Coil ends in a 220 V motor must not touch the steel core, the spinning rotor or the earthed housing. One piece at each end of the core should see to that: 8,000 a year.

Datum is the core's end face, on the axis. The core has twelve teeth 10 mm wide, with slots open to the bore through 3 mm mouths; its bore is 76 mm. The coils occupy 41.6 to 52.3 mm radius and rise to 10 mm. Slot linings stick out 2 mm. After winding, a plastic wedge shuts each slot mouth from behind: its bar is 9.6 mm wide and lies at 40.5 to 41.5 mm radius, its stem runs out between the coils to 54 mm, and it rises to 10 mm as they do. The rotor reaches 37.3 mm radius, and the housing starts at 59 mm. Wire is laid by a needle that enters through the slot mouths. The piece sees winding tension, then varnish baking and hot running.

Glass-filled PA6 of V0 grade stays stiff under wire tension and doesn't feed a flame. At 8,000 a year it is moulded, with the parting on its flat underside.

The base is 2.2 mm thick, slightly more than the slot linings stick out, and is cut away over the slots. Two fences rise to 11 mm, 1 mm above the coils. The inner one stands at 38.4 to 39.9 mm radius, 1.1 mm clear of the rotor. It is cut through at each slot mouth so the needle can pass. The outer one, 55.6 to 57.2 mm, runs unbroken between coils and housing. The base ends at 58 mm, which leaves 1 mm to the housing. The fences and the gaps in the inner one have 1 to 1.25 degrees of draft, so the piece lifts straight out of the mould.

CAD program (CadQuery, mm):

```python
"""End insulator. Covers the end of the stack, and fences the coil ends off from the rotor and the housing."""

from math import cos, radians, sin, tan
import cadquery as cq

DRAFT = 1
SLOTS = 12
AIR_BORE = 76
TOOTH, TOOTH_ROOT, TOOTH_TIP, SLOT_MOUTH, SLOT_CORNER = 10, 53, 40, 3, 0.8
INSULATOR, FENCE_HEIGHT, INNER_FENCE, OUTER_FENCE, INSULATOR_RIM = 2.2, 11, (38.4, 39.9), (55.6, 57.2), 58

HALF_SLOT = 180 / SLOTS


def in_slot(along, across):
    """A point given along and across a tooth, in the frame of the slot beside it."""
    c, s = cos(radians(HALF_SLOT)), sin(radians(HALF_SLOT))
    return (along * c + across * s, along * s - across * c)


def both_sides(half):
    """Corners that start on the x axis, with their mirror image before them."""
    return [(x, -y) for x, y in reversed(half[1:])] + half


flank = (TOOTH_TIP * sin(radians(HALF_SLOT)) - TOOTH / 2) / cos(radians(HALF_SLOT))
slot_outline = both_sides([
    (TOOTH_ROOT / cos(radians(HALF_SLOT)), 0), in_slot(TOOTH_ROOT, TOOTH / 2), (TOOTH_TIP, flank),
    (TOOTH_TIP, SLOT_MOUTH / 2), (AIR_BORE / 2 - 2, SLOT_MOUTH / 2)])
slot = (
    cq.Workplane("XY")
    .polyline(slot_outline).close()
    .extrude(INSULATOR)
    .edges("|Z")
    .filter(lambda e: e.Center().x > TOOTH_ROOT or abs(e.Center().y) > SLOT_MOUTH)
    .fillet(SLOT_CORNER)
    .edges("|Z")
    .filter(lambda e: abs(e.Center().x - TOOTH_TIP) < 0.01 and abs(e.Center().y) < SLOT_MOUTH)
    .fillet(0.4)
)

slope = FENCE_HEIGHT * tan(radians(DRAFT))
mouth = (
    cq.Workplane("YZ", origin=(AIR_BORE / 2 - 2, 0, 0))
    .polyline([
        (SLOT_MOUTH / 2, INSULATOR), (SLOT_MOUTH / 2 + slope, FENCE_HEIGHT),
        (-SLOT_MOUTH / 2 - slope, FENCE_HEIGHT), (-SLOT_MOUTH / 2, INSULATOR)])
    .close()
    .extrude(5)
)
gap = slot.union(mouth)

insulator = (
    cq.Workplane("XZ")
    .polyline([
        (INNER_FENCE[0], 0), (INSULATOR_RIM, 0), (INSULATOR_RIM, INSULATOR), (OUTER_FENCE[1], INSULATOR),
        (OUTER_FENCE[1] - slope, FENCE_HEIGHT), (OUTER_FENCE[0] + slope, FENCE_HEIGHT),
        (OUTER_FENCE[0], INSULATOR), (INNER_FENCE[1], INSULATOR),
        (INNER_FENCE[1] - slope, FENCE_HEIGHT), (INNER_FENCE[0] + slope, FENCE_HEIGHT)])
    .close()
    .revolve(360, (0, 0), (0, 1))
    # rim of the outer fence
    .edges("%CIRCLE")
    .filter(lambda e: e.Center().z > FENCE_HEIGHT - 0.01 and e.radius() > OUTER_FENCE[0])
    .fillet(0.4)
    # foot of the outer fence
    .edges("%CIRCLE")
    .filter(lambda e: abs(e.Center().z - INSULATOR) < 0.01
            and OUTER_FENCE[0] - 0.01 < e.radius() < OUTER_FENCE[1] + 0.01)
    .fillet(0.5)
)
for i in range(SLOTS):
    insulator = insulator.cut(gap.rotate((0, 0, 0), (0, 0, 1), HALF_SLOT + i * 360 / SLOTS))

result = insulator
```
